A survey drone's front hatch is a formed plastic shell that is hooked in at its nose and swung down by hand at every battery change. Near its rear end it needs a stiffener across, which also holds both long edges down on the hull. Measured from the middle of the hatch's lower edge, its outside is 127 mm to each side and 89 mm up at the crown, with a 1.7 mm wall. The hull's two sills have their inner edges 119 mm from the middle and their undersides 5.7 mm below the datum. Edge strips in the hatch occupy 0.3 to 4.3 mm above it. Battery packs below reach 53 mm up, over 75 mm to each side. We need 40 a year.

The piece has to be an arch that follows the shell and springs at its ends. I cut it by laser from 4 mm birch plywood, which is light, bonds well and needs no tool.

The arch is about 13 mm deep, and about 8.5 mm under its flattened crown. It stays clear of the packs and stops just above the edge strips. From each end a finger 7 mm wide hangs down inside the sill. Its barb reaches 1.4 mm under the sill and has a sloped lower side, so pushing the hatch down draws the finger inward until it snaps. The barb's upper side is square, so a pull alone doesn't free it: to open the hatch, squeeze its sides inward at the arch, 1.4 mm each, and then lift.

A finger only 16 mm long would crack if it had to bend that far by itself. The arch is open below, so its whole length gives instead. The outline is cut for a thin bond line under the shell.

CAD program (build123d, mm):

```python
"""Rear bow: x across, y up, z through the plywood. The middle of the hatch's lower edge is at y = 265 (WAIST)."""

import math
from functools import cache
from build123d import *

HULL_WALL = 1.7
GLUE = 0.1
BOND = 0.18
WAIST = 265
FUSELAGE = [(-828, 0, 254, 254, 254, 2), (-820, 25, 235, 272, 255, 2), (-785, 49, 216, 288, 260, 2.2), (-735, 66, 204, 303, WAIST, 2.5),
            (-650, 87, 190, 323, WAIST, 2.7), (-530, 109, 176, 340, WAIST, 2.7), (-380, 124, 163, 352, WAIST, 2.6), (-220, 133, 157, 359, WAIST, 2.5),
            (0, 134, 156, 359, WAIST, 2.5), (230, 125, 161, 349, WAIST, 2.5), (400, 109, 168, 337, WAIST, 2.4), (550, 90, 175, 324, WAIST, 2.2),
            (705, 70, 184, 310, WAIST, 2.1), (895, 51, 197, 296, 255, 2), (1050, 40, 206, 286, 248, 2), (1176, 33, 213, 279, 246, 2)]
NOSE_Y = FUSELAGE[0][0]
FULL_ABOVE, DRAFT = 2.2, 0.03
FOAM_GAP = 2
BARB = 1.4
SILL_INSET, SILL_W, SILL_Z = HULL_WALL + 0.35, 6, (259.3, 263.3)
HATCH_PIN = (4, 12)
HATCH_PINS = [(-16, 289), (16, 289)]
PLY = 4
BOW_Y = {"front": -726, "rear": -338, "deck": 242}
CUT = Mode.SUBTRACT


def circles(d, spots, mode=CUT):
    with Locations(*spots):
        Circle(d / 2, mode=mode)


def window(x, y, width, length, radius=0, mode=CUT):
    with Locations((x, y)):
        RectangleRounded(width, length, radius, mode=mode) if radius else Rectangle(width, length, mode=mode)


def closed(*edges):
    """Two curves that start together or apart, joined at both ends."""
    a, b = edges
    return Wire([a, *(Edge.make_line(a @ k, b @ k) for k in (1,) if (a @ k - b @ k).length > 1e-6), b, *(Edge.make_line(b @ k, a @ k) for k in (0,) if (a @ k - b @ k).length > 1e-6)])


def smooth(rows, at, key=lambda v: v):
    """The row at a place between rows, on curves that never overshoot."""
    xs = [key(row[0]) for row in rows]
    rates = [[(q - p) / (x1 - x0) for p, q in zip(a[1:], b[1:])] for a, b, x0, x1 in zip(rows, rows[1:], xs, xs[1:])]
    slopes = [rates[0], *([2 * p * q / (p + q) if p * q > 0 else 0 for p, q in zip(a, b)] for a, b in zip(rates, rates[1:])), rates[-1]]
    k = max(0, min(len(rows) - 2, sum(x <= key(at) for x in xs) - 1))
    h = xs[k + 1] - xs[k]
    t = (key(at) - xs[k]) / h
    return [(1 + 2 * t) * (1 - t) ** 2 * a + t * (1 - t) ** 2 * h * p + t * t * (3 - 2 * t) * b + t * t * (t - 1) * h * q for a, b, p, q in zip(rows[k][1:], rows[k + 1][1:], slopes[k], slopes[k + 1])]


def steps(start, end, count):
    return [start + (end - start) * k / count for k in range(count + 1)]


def arch_point(wide, high, full, angle, draft):
    r = (abs(math.cos(angle)) ** full + abs(math.sin(angle)) ** full) ** (-1 / full)
    rise = high * r * math.sin(angle)
    return Vector((wide - draft * abs(rise)) * r * math.cos(angle), rise)


def arch(wide, high, mid, full, draft=0.0, rim=0.0):
    """Half a section from side to side, above its widest line or, with a negative height, below it."""
    points = [arch_point(wide, high, full, a, draft) + Vector(0, mid) for a in steps(0, math.pi, 16)]
    for k in (0, -1):
        points[k] += Vector(0, math.copysign(rim, high))
    return Edge.make_spline(points, [Vector(-draft * abs(high), way * high) * (math.pi / 16) for way in (1, -1)], parameters=list(range(17)), scale=False)


def station(y):
    return smooth(FUSELAGE, y, lambda v: math.sqrt(max(v - NOSE_Y, 0)))


def girth_sizes(y, side, inset):
    row = station(y)
    lean = [math.hypot(1, (b - a) * 5) for a, b in zip(station(y - 0.1), station(y + 0.1))]
    k = 2 if side > 0 else 1
    return row[0] - inset * lean[0], row[k] - row[3] - side * inset * lean[k], row[3], min(row[4], FULL_ABOVE) if side > 0 else row[4]


def girth(y, side, inset=0.0, rim=0.0):
    return arch(*girth_sizes(y, side, inset), DRAFT, rim)


def rim_x(y, inset):
    return girth_sizes(y, 1, inset)[0]


def finger(x, width, barb):
    """Hangs from a hatch inside the sill, whose edge is at x."""
    face, under = x - (0.3 if barb else 0.5), SILL_Z[0] - 0.05
    hook = [(face, under), (x + BARB, under), (x + BARB, under - 1)] if barb else [(face, under)]
    return [(face - width, WAIST + 6), (face - width, under - 6), (face - 1.5, under - 6), *hook[::-1], (face, WAIST + 6)]


def frame_outline(y, thick=PLY, lid=HULL_WALL + BOND, bilge=HULL_WALL + BOND):
    """The whole section inside hull and hatch, less a bond line, with flats at the keel, the waist and the crown; the bow keeps only its upper part."""
    y = min((y - thick / 2, y + thick / 2), key=lambda v: station(v)[0])
    wide, low, high = station(y)[:3]
    with BuildSketch() as outline:
        add(Face(closed(girth(y, 1, lid), girth(y, -1, bilge))))
        window(0, (low + high) / 2, 2 * (wide - HULL_WALL - 3.5), high - low - 2 * HULL_WALL - 9, mode=Mode.INTERSECT)
    return outline.sketch


def plate(outline, thick):
    with BuildPart() as piece:
        extrude(outline, thick / 2, dir=(0, 0, 1), both=True)
    return piece.part


def bow(name):
    y = BOW_Y[name]
    with BuildSketch() as outline:
        add(frame_outline(y))
        add(Face(closed(*(girth(y, side, HULL_WALL + 13) for side in (1, -1)))), mode=CUT)
        if name == "deck":
            window(0, WAIST - 109, 400, 200)
        else:
            window(0, SILL_Z[1] + FOAM_GAP + PLY + GLUE - 100, 400, 200)
            corners = finger(rim_x(y - PLY / 2, SILL_INSET + SILL_W), 7, name == "rear")
            for way in (1, -1):
                Polygon(*((way * x, z) for x, z in corners[::way]), align=None)
        if name == "front":
            circles(4 * HATCH_PIN[0], HATCH_PINS, Mode.ADD)
            circles(HATCH_PIN[0] + GLUE, HATCH_PINS)
    return plate(outline.sketch, PLY)


@cache
def make_rear_bow():
    return bow("rear")


result = make_rear_bow()
```
